Nine M8 socket screws fix a robot's cast aluminium forearm to its elbow reducer, each tightened to 25 kN. They stand in three groups of three on a 66 mm circle, 28° apart within a group, in 9 mm holes. The casting yields at about 200 MPa, and the 13 mm heads alone would sink into it. Design what goes under them. A recess 12 mm deep can be cut for each group between radii of 25.5 and 41 mm, and the heads, 8 mm high, must end below its rim, where a motor adapter sits. Grease stays out, and 900 pieces are wanted a year.

A bare head bears on 69 mm² round its hole, and 25 kN there makes 362 MPa. Single round washers of 15 mm, about the most that the recess takes, would still press with 221 MPa. One plate under all three heads uses the metal between the screws as well.

It is a piece of a ring, 13.8 mm wide on the 33 mm radius, with round ends centred 5° beyond the outer screws. Less the three holes in the casting, it bears on 483 mm², so 75 kN gives a mean pressure of 155 MPa.

Thickness is a matter of height: 3 mm of plate and 8 mm of head make 11 of the 12 mm. S355 is strong enough for the heads' pressure. The flat outline with three 8.4 mm holes is laser-cut without any tool, then zinc plated.

The model, in CadQuery:

```python
"""Load plate."""

from math import cos, radians, sin
import cadquery as cq

CARRIER_FAN = 28
CARRIER_CIRCLE = 66
RADIUS, WIDTH, SPAN, CORNER = CARRIER_CIRCLE / 2, 13.8, 66, 6.9  # of a ring; its span lies between the centres of its corners
LOAD_HOLE = 8.4  # steel under each three screw heads in the aluminium forearm
SHEET = 3.04


def polar(radius, angle):
    return radius * cos(radians(angle)), radius * sin(radians(angle))


def edge(angle, way):
    """A point on the rounded end at an angle of the ring."""
    (x, y), (u, v) = polar(RADIUS, angle), polar(CORNER, angle + way)
    return x + u, y + v


end = SPAN / 2

result = (
    cq.Workplane("XY")
    .moveTo(*edge(-end, 0))
    .threePointArc((RADIUS + WIDTH / 2, 0), edge(end, 0))
    .threePointArc(edge(end, 45), edge(end, 90))
    .threePointArc(edge(end, 135), edge(end, 180))
    .threePointArc((RADIUS - WIDTH / 2, 0), edge(-end, 180))
    .threePointArc(edge(-end, 225), edge(-end, 270))
    .threePointArc(edge(-end, 315), edge(-end, 0))
    .close()
    .pushPoints([polar(RADIUS, CARRIER_FAN * n) for n in (-1, 0, 1)])
    .circle(LOAD_HOLE / 2)
    .extrude(SHEET, clean=False)
)
```
